Main housing of a 12 V trailer socket, 50,000 a year. Sizes in mm: x across, y forward, z up from the cable's axis.
- Bracket: plate at z -10.5, M4 bolts at x ±37.5, y -12.
- Plug: nose 50.4x9.4, centre z 0.5, tip y 14.5; opening 54x17.2, centre z -0.3; shroud stops at y 4.5.
- Seven contacts, pitch 7, z 1 (middle z 0): 5 diameter from y -13, 5.8 from y 3.8 to 14.2.
- Two 4-square terminals: x ±21.6, z 6.4, y -5.7 to 3.8. Reed 2.3x14 between, y 1.7, z 6.9; lid's magnet arm, 10 wide, reaches y 4.4.
- Lid: pin 2.5 at y 6, z 14; lid outside x ±18.4; stop at y 8.2, z 11, 112 N a side; spring legs at x ±20.25, y 9.9.
- Cover above z 0: 2.9 screws, x ±27, y -12.
- Cable clamp: 2.9 screws, x ±15, y -28.2; 100 N.
- Gland nut M20x2, on a spigot from y -33.5 to -49.5.
Splash, -30 to 80 °C.

One part must locate live contacts, hinge and cable, so it has to insulate and take fine detail. I mould it in PA6. It parts at z 0, and slides form the mouth, contact bores and pin hole and, from the back, the reed's groove and its terminals' seats.

Behind the mouth a bulkhead closes off an open tray with 2 mm walls. The lower half of the gland's spigot is part of the tray. Parting its thread on the axis lets it leave the mould without unscrewing.

Contact bores are 4.9 mm for a 0.1 mm press, with a shoulder at y 3.8 to take the plug's push. The block is cored from below to avoid a thick lump. The reed lies in a groove open to the back, with 1 mm of nylon between it and the magnet arm.

Each lid stop is a ridge 5.8 mm wide and 3 mm deep: 112 N shears it at about 6 MPa. Notched posts hold the spring legs. Two round ribs under the clamp grip the sheath, and three 0.9 mm slots drain the tray.

The model, in FreeCAD:

```python
"""Body."""

import FreeCAD as App
import Part
from FreeCAD import Vector
from math import atan, cos, radians, sin, sqrt, tan

DRAFT, WALL = 1, 2
TOP, FLOOR, UNDER, FOOT, BASE = 10, -5, -6.5, -9, -10.5
TRAY_L, HALF_W, WIDEST, FRONT_HALF, CORNER_R = 33.5, 32, 32.5, 30.8, 3
RIM = 1
REBATE = 1.5
FOOT_Y = -28
LAP = 1
LAP_TOP = 9.2
DRAIN_PITCH, DRAIN_L, DRAIN_W = 24, 4, 0.9
BOSS_X, BOSS_Y, BOSS_D, BOSS_TOP = 27, -12, 6.5, 6
PILOT_D = 2.3
CLEAR_D = 3.4
BASE_HALF, LUG_X, LUG_R, LUG_ROOT, LUG_H, LUG_SLOT = 30, 37.5, 4, 5, 4.5, 4.3  # slots for M4 bolts, ISO 273 fine
CLAMP_X = 15
CLAMP_Y = -28.2
CLAMP_Z = -1.7
CLAMP_W = 6
SILL, GRIP_PITCH, FLOOR_RIB_X = -4.3, 3.2, 16.5
THREAD_D, THREAD_P, THREAD_H, SPIGOT_D, SPIGOT_L, SPIGOT_BORE, SPIGOT_MOUTH = 20, 2, 1.3, 19.8, 16, 15, 15.4
PITCH, ROW_Z, EARTH_Z = 7, 1, 0
POLES = [(PITCH * i, ROW_Z if i else EARTH_Z) for i in range(-3, 4)]
FACE_Y, MOUTH_Y, MOUTH_HALF, MOUTH_W, MOUTH_TOP, MOUTH_H, LEAD_IN = 11.5, 1.6, 28.4, 54, 8.3, 17.2, 0.7
NOSE_W, NOSE_H, NOSE_Y, NOSE_Z, PLUG_Y = 50.4, 9.4, 14.5, 0.5, 4.5  # the shroud goes 10 over the nose, to moulded stops
BLOCK_W, BLOCK_Y, BLOCK_TOP, CRADLE_Y, CRADLE_TOP, RIB_TOP, CORING_TOP = 50, -8.3, 4.4, -14, -0.3, 5, -4
CONTACT_Y = -13
BARREL_D = 5
BARREL_L = 16.8
SOCKET_D = 5.8
PRESS = 0.1
SWITCH_X = 21.6
SWITCH_Y = -5.7
SWITCH_W = 4
SWITCH_Z = BLOCK_TOP + SWITCH_W / 2
SWITCH_L = 9.5
REED_L = 14
REED_Z = 6.9
GROOVE_Y = 3
GROOVE_H = 3
STALK_W = 10
NOTCH_Y = 8.4
TOP_SLOT_L, TOP_SLOT_Y = 15.5, 2.6
PIN_D = 2.5
PIN_L = 62
PIN_Y = 6
PIN_Z = 14
OPEN = 100
KNUCKLE_X, KNUCKLE_W, KNUCKLE_L, KNUCKLE_TOP = 13.8, 8.6, 6, 16.2
TOWER_X = 18.3
FLAP_BACK = 2.2
HEEL_Z = 12.4
COIL_WIRE = 0.7
COIL_R = 2.35
COIL_X = 20.25
BODY_LEG = 5
BODY_LEAN = 15
STOP_X = 22.4
STOP_TOP = 11.8
DISH_Z = 9.6
STOP_Y = PIN_Y + (FLAP_BACK - PIN_Y) * cos(radians(OPEN)) + (PIN_Z - HEEL_Z) * sin(radians(OPEN))
BODY_TIP = App.Rotation(Vector(0, 0, 1), BODY_LEAN).multVec(Vector(COIL_R + COIL_WIRE / 2, -BODY_LEG, 0))
SLOPE = tan(radians(DRAFT))
ORIGIN, X, Z = Vector(0, 0, 0), Vector(1, 0, 0), Vector(0, 0, 1)


def pair(x):
    return (-x, x)


def prism(points, half):
    """The polygon of (y, z) points, extruded by half to each side."""
    outline = Part.makePolygon([Vector(-half, y, z) for y, z in points + points[:1]])
    return Part.Face(outline).extrude(Vector(2 * half, 0, 0))


def drafted_back(x, width, z0, z1, start, end, draft=DRAFT):
    """A block about x that widens by its draft from y = start back to y = end."""
    half, grow = width / 2, (start - end) * tan(radians(draft))
    return Part.makeWedge(x - half - grow, end, z0 - grow, z0, x - half,
                          x + half + grow, start, z1 + grow, z1, x + half)


def drafted_down(x, width, y0, y1, top, bottom):
    """A block about x that widens by its draft from top down to bottom."""
    block = drafted_back(x, width, -y1, -y0, top, bottom)
    block.rotate(ORIGIN, X, 90)
    return block


def tapered(z0, half0, y0, z1, half1, y1):
    """A block between the levels z0 and z1, that reaches from y0 and y1 to the front of the bulkhead."""
    block = Part.makeWedge(-half0, z0, -WALL, -WALL, -half1, half0, z1, -y0, -y1, half1)
    block.rotate(ORIGIN, X, 90)
    return block


def slot(length, width, x, y, top, bottom, draft):
    """A slot along x that widens by its draft from top down to bottom."""
    outlines = []
    for z, grow in ((top, 0), (bottom, (top - bottom) * tan(radians(draft)))):
        r, reach = width / 2 + grow, (length - width) / 2
        a, b = Vector(x + reach, y - r, z), Vector(x + reach, y + r, z)
        c, d = Vector(x - reach, y + r, z), Vector(x - reach, y - r, z)
        outlines.append(Part.Wire([Part.Arc(a, Vector(x + reach + r, y, z), b).toShape(), Part.makeLine(b, c),
                                   Part.Arc(c, Vector(x - reach - r, y, z), d).toShape(), Part.makeLine(d, a)]))
    return Part.makeLoft(outlines, True, True)


def rounded(corners, z=0):
    """The outline on the level z of a rectangle with the corners (x, y, radius)."""
    arcs = []
    for i, (x, y, r) in enumerate(corners):
        corner = Vector(x, y, z)
        last, following = corners[i - 1], corners[(i + 1) % len(corners)]
        a = (Vector(last[0], last[1], z) - corner).normalize()
        b = (Vector(following[0], following[1], z) - corner).normalize()
        arcs.append((corner + a * r, corner + (a + b) * (r * (1 - sqrt(0.5))), corner + b * r))
    edges = []
    for i, (start, middle, end) in enumerate(arcs):
        edges.append(Part.makeLine(arcs[i - 1][2], start))
        if corners[i][2]:
            edges.append(Part.Arc(start, middle, end).toShape())
    return Part.Wire(edges)


def across(width, height, r, y, z):
    """The outline of a rounded rectangle across the socket at y, about the height z."""
    w, h = width / 2, height / 2
    outline = rounded([(-w, -h, r), (w, -h, r), (w, h, r), (-w, h, r)])
    outline.rotate(ORIGIN, X, 90)
    outline.translate(Vector(0, y, z))
    return outline


def walled(inset, z, edge=0):
    """The bowed outline of the tray, set in by inset and drafted from the seam to z, where its edge is rounded."""
    outlines = []
    for height, i in ((0, inset), (z, inset + abs(z) * SLOPE)):
        back, middle = Vector(HALF_W - i, 0, height), Vector(WIDEST - i, BOSS_Y, height)
        side = Part.Circle(back, middle, Vector(FRONT_HALF - i, i - TRAY_L, height))
        # the corner's arc touches the side and the cable end
        r, bow = CORNER_R - i, side.Center
        y = i - TRAY_L + r
        centre = Vector(bow.x + sqrt((side.Radius - r) ** 2 - (y - bow.y) ** 2), y, height)
        out = (centre - bow).normalize()
        right = [back, middle, centre + out * r, centre + (out + Vector(0, -1, 0)).normalize() * r,
                 centre + Vector(0, -r, 0)]
        left = [Vector(-p.x, p.y, p.z) for p in right]
        outlines.append(Part.Wire([
            Part.Arc(right[0], right[1], right[2]).toShape(),
            Part.Arc(right[2], right[3], right[4]).toShape(),
            Part.makeLine(right[4], left[4]),
            Part.Arc(left[4], left[3], left[2]).toShape(),
            Part.Arc(left[2], left[1], left[0]).toShape(),
            Part.makeLine(left[0], right[0])]))
    block = Part.makeLoft(outlines, True, True)
    if edge:
        block = block.makeFillet(edge, [e for e in block.Edges
                                        if abs(e.CenterOfMass.z - z) < 0.01 and e.CenterOfMass.y < -1])
    return block


def half_spigot():
    """Lower half of the spigot with its right-hand thread."""
    r, major, root = SPIGOT_D / 2, THREAD_D / 2, THREAD_D / 2 - THREAD_H
    profile = Part.makePolygon([Vector(x, 0, z) for x, z in (
        (root, -0.2), (major, -0.95), (major, 0.95), (root, 0.2), (root, -0.2))])
    helix = Part.makeHelix(THREAD_P, 0.6 * THREAD_P, r)
    groove = Part.Wire(helix.Edges).makePipeShell([profile], True, True)
    groove.rotate(ORIGIN, Z, 90 + 72)
    section = Part.makePolygon([Vector(x, 0, z) for x, z in (
        (SPIGOT_BORE / 2, 0.2 - WALL), (r - 0.6, 0.2 - WALL), (r - 0.6, 0), (r, 0.6), (r, SPIGOT_L - 1.4),
        (r - 1.4, SPIGOT_L), (SPIGOT_MOUTH / 2, SPIGOT_L), (SPIGOT_BORE / 2, SPIGOT_L - 1.6),
        (SPIGOT_BORE / 2, 0.2 - WALL))])
    spigot = Part.Face(section).revolve(ORIGIN, Vector(0, 0, -1), 180)
    for turn in range(SPIGOT_L // THREAD_P):
        spigot = spigot.cut(groove.translated(Vector(0, 0, THREAD_P * turn + 0.8)))
    spigot.rotate(ORIGIN, X, 90)
    spigot.translate(Vector(0, -TRAY_L, 0))
    return spigot


def lug():
    """The mounting lug at +x."""
    slope = (LUG_ROOT - 0.2 - LUG_R) / (LUG_X + 1 - BASE_HALF + 0.3)
    lean, centre = atan(slope), LUG_X + 1 - LUG_R * slope
    outlines = []
    for z, inset in ((BASE + LUG_H, 0), (BASE, LUG_H * SLOPE)):
        r = LUG_R / cos(lean) - inset
        root, x, y = BASE_HALF - 0.3 + inset, centre + r * sin(lean), r * cos(lean)
        root_y = y + (x - root) * slope
        a, b = Vector(root, BOSS_Y - root_y, z), Vector(x, BOSS_Y - y, z)
        c, d = Vector(x, BOSS_Y + y, z), Vector(root, BOSS_Y + root_y, z)
        outlines.append(Part.Wire([Part.makeLine(a, b), Part.Arc(b, Vector(centre + r, BOSS_Y, z), c).toShape(),
                                   Part.makeLine(c, d), Part.makeLine(d, a)]))
    return Part.makeLoft(outlines, True, True)


# tray, with a hollow foot along its cable end and a rebate for the cover
body = walled(0, FOOT)
body = body.cut(prism([(FOOT_Y, FOOT), (0, FOOT), (0, UNDER), (FOOT_Y + 2, UNDER), (FOOT_Y + 0.7, UNDER - 0.7)],
                      WIDEST + 1))
body = body.cut(Part.makeBox(2 * (FRONT_HALF - WALL), CLAMP_W, UNDER - FOOT,
                             Vector(WALL - FRONT_HALF, WALL - TRAY_L, FOOT)))
body = body.multiFuse([Part.makeCylinder(BOSS_D / 2, UNDER - FOOT, Vector(x, CLAMP_Y - 0.5, FOOT))
                       for x in pair(CLAMP_X)]).removeSplitter()
body = body.cut(walled(WALL, FLOOR, 0.6))
body = body.cut(walled(RIM, -REBATE))

# bulkhead, base and mounting lugs, for a bracket that ends short of the gland nut
bulkhead = [tapered(z0, HALF_W - abs(z0) * SLOPE, max(z0, 0) * SLOPE / 2,
                    z1, HALF_W - abs(z1) * SLOPE, max(z1, 0) * SLOPE / 2) for z0, z1 in ((UNDER, 0), (0, TOP))]
body = body.multiFuse(bulkhead).removeSplitter()
# the step on the bulkhead that the cover's roof and sides lie over
body = body.fuse(drafted_down(0, 2 * (HALF_W - RIM), -LAP, LAP, LAP_TOP, -REBATE)).removeSplitter()
body = body.fuse(tapered(BASE, BASE_HALF - 0.1, CRADLE_Y + 0.1, UNDER, BASE_HALF, CRADLE_Y)).removeSplitter()
right_lug = lug()
body = body.multiFuse([right_lug, right_lug.mirror(ORIGIN, X)]).removeSplitter()
body = body.cut([slot(LUG_SLOT + 1, LUG_SLOT, x, BOSS_Y, BASE + LUG_H, BASE, DRAFT) for x in pair(LUG_X)])

# contact block: a step, the terminals' cradle, the block and the ribs between the poles
for width, length, top in ((2 * HALF_W - WALL, 0.4 - CRADLE_Y, -REBATE), (2 * BOSS_X, -CRADLE_Y, CRADLE_TOP)):
    body = body.fuse(drafted_down(0, width, -length, 0, top, FLOOR)).removeSplitter()
body = body.cut([Part.makeCylinder(BARREL_D / 2 + 0.1, 1 + BLOCK_Y - CRADLE_Y, Vector(x, CRADLE_Y - 1, z),
                                   Vector(0, 1, 0)) for x, z in POLES])
body = body.fuse(drafted_down(0, BLOCK_W, BLOCK_Y, 1, BLOCK_TOP, CORING_TOP)).removeSplitter()
body = body.multiFuse([drafted_down(PITCH * (i + 0.5), 1, 1 + CONTACT_Y, 1, RIB_TOP, -REBATE)
                       for i in range(-3, 3)]).removeSplitter()

# bosses for cover and clamp, floor ribs, and the ribs on which the clamp presses the sheath
body = body.multiFuse([Part.makeCone(BOSS_D / 2 + 0.1, BOSS_D / 2, BOSS_TOP - FLOOR, Vector(x, BOSS_Y, FLOOR))
                       for x in pair(BOSS_X)]).removeSplitter()
pads = []
for x in pair(CLAMP_X):
    outlines = []
    for z, grow in ((CLAMP_Z, 0), (FLOOR, (CLAMP_Z - FLOOR) * SLOPE)):
        half, y0, y1 = 3.5 + grow, CLAMP_Y + 3.5 - 7.6 - grow, CLAMP_Y + 3.5 + grow
        outlines.append(rounded([(x - half, y0, 0), (x + half, y0, 0),
                                 (x + half, y1, 3 + grow), (x - half, y1, 3 + grow)], z))
    pads.append(Part.makeLoft(outlines, True, True))
body = body.multiFuse(pads).removeSplitter()
body = body.multiFuse([Part.makeBox(1.2, CRADLE_Y - CLAMP_Y, 0.8, Vector(x - 0.6, CLAMP_Y + 1, FLOOR))
                       for x in pair(FLOOR_RIB_X)]).removeSplitter()
body = body.multiFuse([Part.makeCylinder(SILL - FLOOR, 2 * CLAMP_X - 4, Vector(CLAMP_X - 2, CLAMP_Y + y, FLOOR),
                                         Vector(-1, 0, 0)) for y in pair(GRIP_PITCH / 2)]).removeSplitter()

# drains, which open inside the hollow foot
body = body.cut([slot(DRAIN_L, DRAIN_W, x, CLAMP_Y, FLOOR, UNDER, 10) for x in (-DRAIN_PITCH, 0, DRAIN_PITCH)])

# mouth and nose, each with a lead-in
inset = (FACE_Y - WALL) * tan(radians(DRAFT / 2))
body = body.multiFuse([drafted_back(0, 2 * (half - inset), BASE + inset, top - inset, FACE_Y, WALL, DRAFT / 2)
                       for half, top in ((MOUTH_HALF, TOP), (BASE_HALF - 0.1, BASE + WALL))]).removeSplitter()
body = body.cut(Part.makeLoft([
    across(MOUTH_W + 2 * grow, MOUTH_H + 2 * grow, 1.5 + grow, y, MOUTH_TOP - MOUTH_H / 2)
    for y, grow in ((MOUTH_Y, -0.1), (FACE_Y - 1, 0), (FACE_Y, LEAD_IN))], True, True))
body = body.fuse(Part.makeLoft([
    across(NOSE_W - 2 * inset, NOSE_H - 2 * inset, 2 - inset, y, NOSE_Z)
    for y, inset in ((MOUTH_Y, 0), (NOSE_Y - 1, 0.11), (NOSE_Y, 0.1 + LEAD_IN))], True, True)).removeSplitter()

# wall before the reed; ahead of it the plug's four stops: the switch terminals' bosses and two ribs
body = body.fuse(Part.makeBox(2 * SWITCH_X, GROOVE_Y + 1 - MOUTH_Y, SWITCH_W + 1,
                              Vector(-SWITCH_X, MOUTH_Y, SWITCH_Z - (SWITCH_W + 1) / 2))).removeSplitter()
for width, z, height in ((SWITCH_W + WALL, SWITCH_Z, SWITCH_W + 1), (WALL, UNDER, 6)):
    body = body.multiFuse([drafted_back(x, width, z - height / 2, z + height / 2, PLUG_Y, MOUTH_Y)
                           for x in pair(SWITCH_X)]).removeSplitter()

# the way for the flap's magnet under the mouth's roof
body = body.cut(prism([(GROOVE_Y + 1, REED_Z), (FACE_Y, REED_Z), (FACE_Y, TOP), (NOTCH_Y, TOP), (NOTCH_Y, TOP - 0.7),
                       (GROOVE_Y + 1, MOUTH_TOP + 0.2)], STALK_W / 2 + 0.25))

# hinge knuckles, and the slot between them
knuckles = []
for x in pair(KNUCKLE_X):
    half = (KNUCKLE_L - 0.2) / 2
    knuckle = drafted_down(x, KNUCKLE_W - 0.2, PIN_Y - half, PIN_Y + half, KNUCKLE_TOP, TOP - 0.5)
    knuckles.append(knuckle.makeFillet(1.5, [e for e in knuckle.Edges if e.CenterOfMass.z > KNUCKLE_TOP - 0.1
                                             and e.Length > KNUCKLE_L]))
body = body.multiFuse(knuckles).removeSplitter()
body = body.cut(Part.makeBox(TOP_SLOT_L, 1.8, 2, Vector(-TOP_SLOT_L / 2, TOP_SLOT_Y - 0.9, TOP - 1)))

# under each tower a dish for the heel, the ridge that stops it, and a post whose notch holds the spring's leg from both sides
for x0, x1, y0, y1, solid in ((TOWER_X, MOUTH_HALF, FLAP_BACK + 1, PIN_Y + BODY_TIP.x, False),
                              (STOP_X, MOUTH_HALF - 0.2, STOP_Y, FACE_Y - 0.2, True),
                              (TOWER_X + 0.3, STOP_X - 1.1, PIN_Y + BODY_TIP.x - 0.6, FACE_Y - 0.2, True),
                              (TOWER_X + 1, COIL_X + 0.4, STOP_Y, PIN_Y + BODY_TIP.x, False)):
    boxes = [Part.makeBox(x1 - x0, y1 - y0, STOP_TOP - DISH_Z, Vector(x, y0, DISH_Z)) for x in (-x1, x0)]
    if solid:
        body = body.multiFuse(boxes).removeSplitter()
    else:
        body = body.cut(boxes)

# coring under the contact block and the lugs' roots
for half, y, length, top in ((BASE_HALF - WALL, -0.1, -BOSS_Y, CORING_TOP),
                             (HALF_W - 0.5, BOSS_Y + LUG_ROOT / 2, LUG_ROOT / 2, BASE + WALL)):
    body = body.cut(drafted_down(0, 2 * half, y - length, y, top, BASE))

# seats for contacts, switch terminals, reed and hinge pin; pilot holes
back = Vector(0, -1, 0)
body = body.cut([Part.makeCylinder((BARREL_D - PRESS) / 2, NOSE_Y - BLOCK_Y + 0.3, Vector(x, NOSE_Y, z), back)
                 for x, z in POLES])
body = body.cut([Part.makeCone(SOCKET_D / 2 + 0.12, SOCKET_D / 2 + 0.02, NOSE_Y - CONTACT_Y - BARREL_L,
                               Vector(x, NOSE_Y, z), back) for x, z in POLES])
seat = SWITCH_W - PRESS
body = body.cut([Part.makeBox(seat, SWITCH_L, seat, Vector(x - seat / 2, SWITCH_Y, SWITCH_Z - seat / 2))
                 for x in pair(SWITCH_X)])
# in the back of the bulkhead, from one switch terminal to the other
for length, height in ((2 * SWITCH_X - SWITCH_W + 1, GROOVE_H - 1), (REED_L + 3, GROOVE_H)):
    top = REED_Z + GROOVE_H / 2
    body = body.cut(drafted_back(0, length, top - height, top, GROOVE_Y, -LAP - 0.2, DRAFT / 2))
body = body.cut(Part.makeCylinder((PIN_D - PRESS) / 2, PIN_L, Vector(-PIN_L / 2, PIN_Y, PIN_Z), X))
for x in pair(BOSS_X):
    body = body.cut(Part.makeCylinder(PILOT_D / 2, 8.6, Vector(x, BOSS_Y, BOSS_TOP - 8.6)))
    body = body.cut(Part.makeCylinder(CLEAR_D / 2, 0.7, Vector(x, BOSS_Y, BOSS_TOP - 0.7)))
for x in pair(CLAMP_X):
    body = body.cut(Part.makeCylinder(PILOT_D / 2, 6.3, Vector(x, CLAMP_Y, CLAMP_Z - 6.3)))

# cable entry, over a sill
entry = Part.makeCylinder(SPIGOT_BORE / 2, WALL + 1, Vector(0, WALL + 0.7 - TRAY_L, 0), back)
entry = entry.common(Part.makeBox(SPIGOT_BORE + 2, WALL + 3, SPIGOT_BORE,
                                  Vector(-SPIGOT_BORE / 2 - 1, -TRAY_L - 1.3, SILL)))
body = body.cut(entry)
body = body.fuse(half_spigot()).removeSplitter()

result = body
Part.show(result)
```
